Screwed into the top of a radiator valve's cartridge, the gland closes the spring's pocket, seals the pin a second time and stops the hand cap. Heights are from the cartridge's top face. The cartridge has a 12.5 mm counterbore 2.2 mm deep, then an M12 x 1 thread, with 8.6 mm of depth in all; a 10 x 1.5 O-ring seals the counterbore. The pin is 2.96 mm across and carries a 7 mm washer and a 6 mm clip, whose top reaches +2.2 mm. A 7 mm spring stands below them. A 3 x 1.5 O-ring seals the pin above the clip and is kept in by a pressed bush, 7.06 mm across and 1.5 mm long. The cap's ribs, reaching out to about 11 mm from the axis, must be stopped at +7.5 mm, with up to 360 N. The parts run at up to 110 °C, and 100,000 sets are built yearly.

The cap's stop fixes the top of the head at 7.5 mm, and brass CW617N takes the 360 N easily. The gland is turned from both ends of a slug of hexagon bar, 14 mm across flats, so no flats need milling and the ribs get a broad landing.

The M12 shank is 6.5 mm long. Under the head a 10.2 mm groove, 2 mm wide, squeezes the O-ring by 23% in the counterbore.

From below, a 7.5 mm pocket clears the spring, washer and clip and runs 2.5 mm up into the head, 0.3 mm past the clip. Above it are the 7 mm bush seat and a 5.4 mm seal bore, 2.2 mm deep, which squeezes the pin's ring by 19%. All are open from below, so ring and bush go in from one side. The pin leaves through a 3.1 mm hole in the last 1.3 mm.

CAD program (FreeCAD, mm):

```python
"""Gland."""

import FreeCAD as App
import Part
from FreeCAD import Vector
from math import cos, radians, sin, tan

GLAND_D = 12
EDGE = 0.3
OVER_CORNERS = 1.16
GLAND_RING = (10, 1.5)
NARROW_GROOVE = 2
CLOSING = 11.5  # from the valve's neck, on which the cartridge's head rests, to the pin's tip as the valve shuts
OVERTRAVEL = 0.5  # the cap pushes the pin this much further, until its ribs land on the gland
INSERT_HEAD = 3.5
POCKET_D = 7.5
PIN_SEAL_D, PIN_SEAL_DEPTH, LEAD_IN = 5.4, 2.2, 0.4  # an open counterbore, closed by the pressed bush
BUSH_D = 7
BUSH_LENGTH = 1.5
GLAND_AF = 14
GLAND_LENGTH = 6.5
GLAND_POCKET = 2.5
GLAND_HOLE = 3.1
GLAND_HEAD = CLOSING - OVERTRAVEL - INSERT_HEAD


def revolved(contour):
    """Revolves a list of (diameter, z) about z."""
    points = [Vector(d / 2, 0, z) for d, z in contour]
    start, end = Vector(0, 0, points[0].z), Vector(0, 0, points[-1].z)
    profile = Part.Face(Part.makePolygon([start, *points, end, start]))
    return profile.revolve(Vector(0, 0, 0), Vector(0, 0, 1), 360)


def hexagon_chamfer(across_flats, z):
    """The 30 degree chamfer of a hexagon whose top is at z."""
    face, corners = 0.95 * across_flats, OVER_CORNERS * across_flats
    return [(face, z), (corners, z - (corners - face) / 2 * tan(radians(30)))]


def seal_bore(z, way):
    """The counterbore for a pin seal, with its lead-in, from its mouth at z."""
    return [(PIN_SEAL_D + 0.5, z), (PIN_SEAL_D, z + way * LEAD_IN), (PIN_SEAL_D, z + way * PIN_SEAL_DEPTH)]


def hexagon_head(across_flats, height):
    radius = across_flats / cos(radians(30)) / 2
    corners = [Vector(radius * cos(radians(a)), radius * sin(radians(a)), 0) for a in range(0, 360, 60)]
    prism = Part.Face(Part.makePolygon(corners + corners[:1])).extrude(Vector(0, 0, height))
    return prism.common(revolved(hexagon_chamfer(across_flats, height) + [(OVER_CORNERS * across_flats, 0)]))


GLAND_GROOVE = GLAND_RING[0] + 0.2
BUSH_FLOOR = GLAND_POCKET + BUSH_LENGTH
GLAND_SHANK = [(GLAND_D - 1.4, -GLAND_LENGTH), (GLAND_D, 0.7 - GLAND_LENGTH), (GLAND_D, -NARROW_GROOVE),
               (GLAND_GROOVE, -NARROW_GROOVE), (GLAND_GROOVE, 0)]
GLAND_BORE = [(POCKET_D + 2 * EDGE, -GLAND_LENGTH), (POCKET_D, EDGE - GLAND_LENGTH), (POCKET_D, GLAND_POCKET - EDGE),
              (BUSH_D, GLAND_POCKET), (BUSH_D, BUSH_FLOOR), *seal_bore(BUSH_FLOOR, 1)]

gland = (
    hexagon_head(GLAND_AF, GLAND_HEAD)
    .fuse(revolved(GLAND_SHANK))
    .cut(revolved(GLAND_BORE))
    .cut(Part.makeCylinder(GLAND_HOLE / 2, GLAND_LENGTH + GLAND_HEAD, Vector(0, 0, -GLAND_LENGTH)))
    .removeSplitter()
)

result = gland
Part.show(result)
```
